- Eight of these per robot, 2,000 a year, hang the plastic side panels on the frame's uprights.
- Datum: the middle of an upright's rear face; x outward, y rearward, z up.
- The upright is a 30 mm square profile. Its rear face has a vertical slot, 8.2 mm wide between lips 2.5 mm thick, and 9 mm deep in all.
- The panel's inner face is parallel to the upright's side, at x = 43. No fixing may show on the panel's outside.
- Four of the eight are held by an M4 screw at the datum, into a nut in the slot that reaches 12 mm one way from the screw. The other four stand 1 mm behind their upright and only guide.
- With the screws out, the panel must come free after sliding 6 mm rearward.
- Someone leaning on the panel can put 110 N sideways on one bracket.
- Dry indoor use.

The bracket must hold sideways yet let go rearward, which suits tongues that point forward into the slot. I cut it from 2 mm S355 by laser, fold it and zinc-plate it.

Two tongues, 7.8 mm wide, enter the 8.2 mm slot by 5.5 mm. They locate the panel in x, and are out after the 6 mm slide. On the guiding brackets 4.5 mm still engages, well past the lips. The tongues stand 40 mm apart inside, so the nut fits between them, and their tips are chamfered to find the slot.

A 36 mm tall plate lies on the upright's rear face, with a 4.5 mm hole for the screw. It runs out to the panel and folds forward into a foot about 32 mm long, which gives the adhesive a broad face.

With 110 N at the middle of the foot, the fold sees 110 × 17 / 24 mm³ = 78 MPa, far below yield.

The part in CadQuery (millimetres):

```python
"""Panel bracket. Its foot is bonded inside a side panel, on a jig; its two tongues enter the slot in an upright's rear face, which is y = 0."""

import cadquery as cq

WALL = 3  # of every cover
BOND = 0.15
FLANK_X = 246
SHEET = 2
LEAD_IN = 0.5  # the chamfers on the tongues' tips are twice this
SLOT_W = 8.2
POST_X = 200
BRACKET_H = 36
BRACKET_TONGUE = 5.5

# Bent sheet: the inside radius is one thickness, the outside radius two
inner, outer = SHEET, 2 * SHEET
foot = FLANK_X - WALL - BOND - POST_X  # outer face of the foot
edge = BRACKET_H / 2 + outer  # outer face of the tongues

tongues = (
    cq.Workplane("YZ")
    .moveTo(-BRACKET_TONGUE, -edge)
    .lineTo(SHEET - outer, -edge)
    .tangentArcPoint((outer, outer))
    .lineTo(SHEET, edge - outer)
    .tangentArcPoint((-outer, outer))
    .lineTo(-BRACKET_TONGUE, edge)
    .lineTo(-BRACKET_TONGUE, edge - SHEET)
    .lineTo(-inner, edge - SHEET)
    .tangentArcPoint((inner, -inner))
    .lineTo(0, -edge + outer)
    .tangentArcPoint((-inner, -inner))
    .lineTo(-BRACKET_TONGUE, -edge + SHEET)
    .close()
    .extrude(SLOT_W / 2 - 0.2, both=True)
    .faces("<Y")
    .edges("|Z")
    .chamfer(2 * LEAD_IN)
)

plate = (
    cq.Workplane("XY")
    .moveTo(-12, SHEET)
    .lineTo(foot - outer, SHEET)
    .tangentArcPoint((outer, -outer))
    .lineTo(foot, -32)
    .lineTo(foot - SHEET, -32)
    .lineTo(foot - SHEET, -inner)
    .tangentArcPoint((-inner, inner))
    .lineTo(-12, 0)
    .close()
    .extrude(BRACKET_H / 2, both=True)
)

bore = cq.Workplane("XZ").circle(4.5 / 2).extrude(2 * SHEET, both=True)

result = tongues.union(plate).cut(bore)
```
